- Foot ring of a flameproof camera pot: closes the pot against its floor plate and holds it to the robot.
- Datum: pan axis and the joint face with the floor; upward is positive.
- Pot wall: stainless tube, 180 × 3 mm, standing on this ring.
- Floor: 224 mm across, 5 thick, with an O-ring groove from 167.4 to 172.6 diameter.
- At 101 mm radius, four M8 screws with 16 mm washers pass down through ring and floor, at 23 degrees and every 90. Four M5 × 10 countersunk screws come up through the floor, at 9 degrees and every 90.
- The pan drive reaches 79 mm from the axis and goes in from below.
- Gas group IIB: at least 12.5 mm of joint outside the O-ring, and 8 to any screw hole.
- Rain, washing.
- 120 a year.

The joint has to stay flat, because it is the flame path, yet the pot is welded onto the same ring. So I cut the ring from 304 plate by laser, weld it to the tube and grind the joint face last. The finished thickness is 5.5 mm, which takes the 5 mm that each M5 screw stands out of the floor.

The outside follows the floor at 224 mm. The bore is 164 mm: the drive passes with 3 mm to spare, and 1.7 mm of metal still covers the groove's inner side. Outside the groove there are 25.7 mm of joint, with 10.2 mm to the nearest 9 mm screw hole, both above the limits.

All eight holes lie outside the pot's wall, so no screw opens a way into it. The M8 washers keep 3 mm from the tube, enough for the weld. The M5 screws hold the pot closed when it is taken off the robot.

CAD program (CadQuery, mm):

```python
"""Pan flange. Its joint face is ground after it is welded to the pot."""

import cadquery as cq

SEAT_D = 224
POT_FLANGE_T = 5.5
FOOT_BOLTS = (101, 4)
FOOT_TURN = 23
FLOOR_SEAL = 168
CLEAR = {3: 3.4, 4: 4.5, 5: 5.5, 6: 6.6, 8: 9, 10: 11, 12: 13.5}

result = (
    cq.Workplane("XY")
    .circle(SEAT_D / 2)
    .circle((FLOOR_SEAL - 4) / 2)
    .extrude(POT_FLANGE_T)
    .copyWorkplane(cq.Workplane("XY", origin=(0, 0, POT_FLANGE_T)))
    .polarArray(FOOT_BOLTS[0], FOOT_TURN, 360, FOOT_BOLTS[1])
    .hole(CLEAR[8])
    .copyWorkplane(cq.Workplane("XY", origin=(0, 0, POT_FLANGE_T)))
    .polarArray(FOOT_BOLTS[0], FOOT_TURN - 14, 360, 4)
    .hole(5)
)
```
